Welding current must never reach a robot's bearings. This part separates the torch's shock sensor from the steel tool flange and must keep the two in line.

- Datum: the flange's face, 76 mm across, with a 50 mm pilot 5 mm deep and five 8 mm screw pockets. Its edges are broken by 0.5 mm.
- Sensor: 78 mm across, flat, with a 25 mm bore. Its holes are 6.2 mm for the screws' bushes and 4.2 mm for a dowel that is pressed into the flange.
- Six M4 screws on a 62 mm circle. Each stands in an insulating bush, 6 mm outside, which must reach 2 mm into this part.
- A 4 mm ceramic dowel crosses on the same circle, midway between two screws.
- An 18 mm cable and a lead beside it need a way of 24 mm.
- Clamping force about 11 kN, which must not slacken with heat from the arc. Voltage: 32 V welding, about 100 V open.
- 300 a year.

The disc carries the whole clamping load of the torch, so it must insulate without creeping. Acetal would yield slowly when warm and the screws would go slack. Phenolic laminate stays firm, and it turns and drills well.

The disc is 4 mm thick and 78 mm across, flush with the sensor and 1 mm past the flange all round. On the flange's face the clamping force makes about 11,000 N / 1900 mm² = 5.8 MPa, which is light for this material.

A 49.9 mm spigot, 4 mm long, centres it in the flange's pilot without touching the bottom. The 25 mm bore matches the sensor's and lets cable and lead through.

The six screw holes are 6.2 mm, so each bush enters the disc by 2 mm and leaves no straight gap from screw to sensor. A 4.2 mm hole clears the ceramic dowel.

The disc has no lip to centre the flat sensor; the dowel and the bushes keep that in line. With 0.1 mm of play each way at the dowel and 0.2 mm at the screws, the sensor's axis stays within 0.2 mm of the flange's, besides the holes' own errors.

The model, in build123d:

```python
"""Torch insulator."""

import math
from functools import cache
from typing import NamedTuple
from build123d import *

HAND = 112
DRAFT = 1.5
THREAD = {3: 0.5, 4: 0.7, 5: 0.8, 6: 1, 8: 1.25, 10: 1.5, 12: 1.75}
TAP_DRILL = {3: 2.5, 4: 3.3, 5: 4.2, 6: 5, 8: 6.8, 10: 8.5, 12: 10.2}
CLEAR = {3: 3.4, 4: 4.5, 5: 5.5, 6: 6.6, 8: 9, 10: 11, 12: 13.5}
SINK = {3: 6.5, 4: 8, 5: 10, 6: 11, 8: 15, 10: 18, 12: 20}


def up(z, x=0, y=0):
    return Plane((x, y, z), (1, 0, 0), (0, 0, 1))


def front(x, y=0, z=0):
    return Plane((x, y, z), (0, 1, 0), (-1, 0, 0))


def flip(at):
    return Plane(at.origin, at.x_dir, -at.z_dir)


def polar(r, angle):
    return r * math.cos(math.radians(angle)), r * math.sin(math.radians(angle))


def ring(pcd, count, start=0):
    return [polar(pcd / 2, start + 360 * k / count) for k in range(count)]


def lean(height, angle=DRAFT):
    return height * math.tan(math.radians(angle))


class Holes(NamedTuple):
    """Holes that go in at a face. how: drill (through), blind (ends in the drill's point), sink (flat bottom), tap, ream, ream blind (down to the point), tap through, ream through."""
    at: Plane
    spots: list
    d: float
    depth: float
    how: str = "drill"
    fine: float = 0

    def pitch(self):
        return self.fine or THREAD.get(self.d, 1.5)

    def core(self):
        return self.d - self.fine if self.fine else TAP_DRILL[self.d]

    def on(self, place):
        return self._replace(at=Plane(place.location.inverse() * self.at.location))

    def from_behind(self):
        return self._replace(at=flip(self.at.offset(-self.depth)), spots=[(x, -y) for x, y in self.spots])

    def drilled(self):
        return self.depth + (2 * self.pitch() if self.how == "tap" else 2)


class Bolts(NamedTuple):
    """Screws across a joint face, heads on the side of its normal; grip: from that face to the heads."""
    at: Plane
    spots: list
    m: int
    length: float
    grip: float
    kind: str = "ISO4762"

    def on(self, place):
        return self._replace(at=Plane(place.location.inverse() * self.at.location))

    def tapped(self, through=0):
        depth = through or self.length - self.grip + 2 * THREAD[self.m]
        return Holes(self.at, self.spots, self.m, depth, "tap through" if through else "tap")

    def clear(self):
        return Holes(self.at.offset(self.grip), self.spots, CLEAR[self.m], self.grip)

    def sunk(self, depth):
        return Holes(self.at.offset(self.grip + depth), self.spots, SINK[self.m], depth, "sink")

    def places(self):
        return [self.at.location * Pos(x, y, self.grip) for x, y in self.spots]


class Dowel(NamedTuple):
    """An ISO 2338 pin that stands half in each side of a joint face."""
    at: Plane
    spot: tuple
    d: float
    length: float

    def below(self, through=0):
        return Holes(self.at, [self.spot], self.d, through or self.length / 2 + 1, "ream through" if through else "ream")

    def above(self, through=0):
        return self.below(through)._replace(at=flip(self.at), spots=[(self.spot[0], -self.spot[1])])

    def place(self):
        return self.at.location * Pos(*self.spot, -self.length / 2)


WASHER_4 = (4.3, 9, 0.8)
CAP_X = -70
CAP_AT = front(CAP_X)
TWIST_OUT = 31
FLANGE_AT = CAP_AT.offset(TWIST_OUT)
FLANGE_PILOT = 50
FLANGE_L = HAND + FLANGE_AT.origin.X
TOOL_AT = front(-HAND)
INSULATOR_T, INSULATOR_BORE = 4, 25
SENSOR_FLOOR = 6
SLEEVE_HOLE = 6.2
TOOL_BUSH = (6, 4.2, SENSOR_FLOOR + 2, 2.2, 2)  # outside, bore, length, collar and its height: it parts each screw from the sensor, and laps into the disc
TOOL_BOLTS = Bolts(TOOL_AT, ring(62, 6), 4, 20, INSULATOR_T + SENSOR_FLOOR + TOOL_BUSH[4] + WASHER_4[2])
TOOL_DOWEL = Dowel(TOOL_AT, (0, 31), 4, 2 * FLANGE_L)  # of ceramic, as it crosses the insulator; shut in between the sensor and the robot's last reducer, which lies behind the flange
SENSOR_D = 78


def broken(profile):
    """A profile's corners; a third number at a corner is its chamfer."""
    points = []
    for before, corner, after in zip([profile[-1], *profile], profile, [*profile[1:], profile[0]]):
        if len(corner) == 2:
            points.append(corner)
            continue
        for other in (before, after):
            part = corner[2] / math.dist(corner[:2], other[:2])
            points.append((corner[0] + part * (other[0] - corner[0]), corner[1] + part * (other[1] - corner[1])))
    return points


def spin(profile, at=Plane.XY, mode=Mode.ADD, rounds=()):
    """Revolves (radius, height) corners about the plane's normal; rounds: (corner, radius)."""
    with BuildSketch() as half:
        Polygon(*broken(profile), align=None)
        for k, r in rounds:
            fillet(half.vertices().sort_by_distance((*profile[k][:2], 0))[0], r)
    revolve(Plane(at.origin, at.x_dir, -at.y_dir) * half.sketch, Axis(at.origin, at.z_dir), mode=mode)


def drill(*sets):
    for holes in sets:
        r, deep = holes.d / 2, -holes.depth
        profile = [(0, 0), (r, 0), (r, deep), (0, deep)]
        if holes.how in ("tap", "ream"):
            core = holes.core() / 2 if holes.how == "tap" else r - 0.1
            profile[3:] = [(core, deep), (core, -holes.drilled()), (0, -holes.drilled() - lean(core, 20))]
        if holes.how.endswith("blind"):
            profile[3] = (0, deep - lean(r, 31))
        with BuildPart() as tool:
            spin(profile)
        add([holes.at.location * Pos(x, y) * tool.part for x, y in holes.spots], mode=Mode.SUBTRACT)


def turned(profile, *holes):
    with BuildPart() as piece:
        spin(profile)
        drill(*holes)
    return piece.part


INSULATOR_PROFILE = [(INSULATOR_BORE / 2, -4), (FLANGE_PILOT / 2 - 0.05, -4, 0.5), (FLANGE_PILOT / 2 - 0.05, 0), (SENSOR_D / 2, 0), (SENSOR_D / 2, INSULATOR_T), (INSULATOR_BORE / 2, INSULATOR_T)]
INSULATOR_HOLES = [Holes(up(INSULATOR_T), TOOL_BOLTS.spots, SLEEVE_HOLE, INSULATOR_T), Holes(up(INSULATOR_T), [TOOL_DOWEL.spot], 4.2, INSULATOR_T)]


@cache
def make_torch_insulator():
    return turned(INSULATOR_PROFILE, *INSULATOR_HOLES)


result = make_torch_insulator()
```
